Job: hold a 10 x 3 flat copper busbar on the end of a bracket arm, and conduct 20 A from it into the arm. The bar goes in by hand from the minus side and must not back out by itself.

Zero is the arm's 3.1 rivet hole at its top face; plus points away from the rail.
- Arm: 10 wide, flat from -11 to +16.3. A lug 3 wide, with its round inner end centred at +15.6, rises 1 and is then spread over this part to stop it turning.
- Bar: far edge at +12.3, underside at 5.4 when seated.
- A leaf spring 7.6 wide lies under the bar from -4.5 to +14.6, on a seat 6.5 wide held by the same rivet. It lifts the bar with 32 N, and must never be pressed below height 5.

Cables load the bar with 20 N downward. Make 50,000 a year on press tools.

The spring needs a floor and side guards, and the bar needs jaws above it, so the clip is an upright U of 1 mm DC01, 10 wide, from a progressive die. The inside is 8 wide, with 6.5 of flat floor for the spring's seat.

Each wall has a slot open toward minus. Its lower edge at height 5 stops the bar before the spring is overpressed. Its upper edge, at 8.4, is the jaw that the spring lifts the bar against. The mouth is only 3.1 high, which leaves a square lip of 0.3 in front of the seated bar. The pocket behind it is 10.3 long, and relieved corners clear a square-edged bar. The lower edges run 4.7 further out than the jaws, so the bar can be laid on them first.

Behind the slot, the two necks have about 7.5 mm² together, or 2.7 A/mm² at 20 A. A notch in the floor's end takes the arm's lug. Both slots are punched at one station so that the jaws line up.

The model, in build123d:

```python
"""Clip. Here x counts from its front end, so the brief's zero, the rivet hole, lies at x = 4.7."""

from build123d import *

LENGTH, WIDTH = 101.3, 10
SHEET, SHEET_R = 1, 0.75  # thickness, inside radius
FOLD = SHEET + SHEET_R
RAIL_X = 27.3
FOOT_H = 16
BAR_T = 3
RISE = 21
LUG_X = 100.6
CLIP_L, CLIP_H, FLOOR_L, JAW_X = 21, 11.6, 19.5, 4.7
CLIP_X, CLIP_Z = LENGTH - CLIP_L, FOOT_H + RISE + BAR_T
BAR_REACH, BAR_HEIGHT = 70, 45  # the slot's end from the rail's middle, its lower edge over the rail
SLOT_H, MOUTH_H, POCKET_L = 3.4, 3.1, 10.3  # a square lip at each jaw's tip keeps the bar in its pocket
RELIEF, RELIEF_H = 0.45, 1.2  # the slot's round corners lie behind its end, clear of a square-edged bar
SLOT_END, SLOT_Z = RAIL_X + BAR_REACH - CLIP_X, BAR_HEIGHT - CLIP_Z
JAW_Z, LIP_Z = SLOT_Z + SLOT_H, SLOT_Z + MOUTH_H
CLIP_FRONT = [(0, 0, 0), (0, SLOT_Z, 2.2)]
BAR_SLOT = [(SLOT_END + RELIEF, SLOT_Z, RELIEF), (SLOT_END, SLOT_Z + RELIEF_H, 2), (SLOT_END, JAW_Z - RELIEF_H, 2),
            (SLOT_END + RELIEF, JAW_Z, RELIEF), (SLOT_END - POCKET_L, JAW_Z, 0), (SLOT_END - POCKET_L, LIP_Z, 0)]
JAW = [(JAW_X, LIP_Z, 1.7), (JAW_X, CLIP_H, 1.7)]
CLIP_BACK = [(CLIP_L, CLIP_H, 3), (CLIP_L, 2.6, 1.2), (FLOOR_L, FOLD, 0), (FLOOR_L, 0, 0)]
CLIP_RIVET_X = 85
HOLE_D = 3.1


def channel(corners, web_up):
    """A U of sheet along x, both walls cut to the same outline."""
    with BuildPart() as part:
        with BuildSketch(Plane.XZ):
            with BuildLine():
                FilletPolyline([c[:2] for c in corners], radius=[c[2] for c in corners], close=True)
            make_face()
        extrude(amount=WIDTH / 2, both=True)
        with BuildSketch(Plane.YZ) as section:
            with Locations((0, corners[0][1])):
                RectangleRounded(WIDTH, 2 * FOOT_H, FOLD, align=(Align.CENTER, Align.MAX if web_up else Align.MIN))
            offset(section.face(), -SHEET, mode=Mode.SUBTRACT)
        extrude(amount=LENGTH, mode=Mode.INTERSECT)
    return part.part


with BuildPart() as clip:
    add(channel(CLIP_FRONT + BAR_SLOT + JAW + CLIP_BACK, web_up=False))
    with Locations((CLIP_RIVET_X - CLIP_X, 0)):
        Hole(HOLE_D / 2)
    with Locations((LUG_X - CLIP_X, 0)):  # notch round the arm's lug
        Hole(HOLE_D / 2)

result = clip.part
```
